2000 a year, for the feet of a steel welding table on concrete. Keep the floor pressure below 2 MPa at 5.5 kN a foot. Floors slope up to 2 degrees.

The levelling screw stands on this piece. Take its top face on the axis as datum. The screw ends in a ball of 14 mm radius, centred 11.5 mm up. A 9 mm spigot continues down through the piece to a riveted head, 12.5 mm across, with a 45 degree upper flank. The head's end is 5.2 mm down and must never touch the floor.

The foot must tilt 3 degrees each way, stay still while the screw turns, and hang from the head when the table is lifted. A 16 mm spanner works directly above it.

Grit and weld chips get under the rim, so tell me what that does.

Floor pressure sets the width. A 70 mm disc, less its recess, bears on about 3635 mm², so 5.5 kN gives 1.5 MPa. At 6 mm thick, the riveted head stays 0.8 mm above the sole when level.

The top has a 118 degree cone, 16 mm across, which the ball touches on a ring 14.4 mm wide. An 11 mm hole lets the 9 mm spigot swing. Under it a 90 degree recess, 16.5 mm across, clears the head yet catches it on lifting. A cylindrical land of 1.75 mm remains between the two cones.

S355 is laser cut, then countersunk from both sides with ordinary tools. Powder coat protects it, with the seat masked.

A chip under the rim is the weak case. I estimate about 350 MPa at the recess edge under full load, which is right at yield. That needs a test, and floors should be swept before the table is set down.

CAD program (build123d, mm):

```python
"""Foot disc. z = 0 is the sole; the brief's datum, the top face, is at z = 6."""

from build123d import *

DISC_D, DISC_T = 70, 6
CONE_D = 16
CONE_SLOPE = 31
DISC_HOLE_D, RECESS_D = 11, 16.5


def disc_blank():
    with BuildPart() as disc:
        with BuildSketch():
            Circle(DISC_D / 2)
        extrude(amount=DISC_T)
        Hole(DISC_HOLE_D / 2)
    return disc.part


with BuildPart() as disc:
    add(disc_blank())
    sole, *_, top = disc.faces().sort_by(Axis.Z)
    with Locations(top):  # seat for the ball end
        CounterSinkHole(DISC_HOLE_D / 2, CONE_D / 2, counter_sink_angle=180 - 2 * CONE_SLOPE)
    with Locations(sole):  # room for the riveted head
        CounterSinkHole(DISC_HOLE_D / 2, RECESS_D / 2, counter_sink_angle=90)

result = disc.part
```
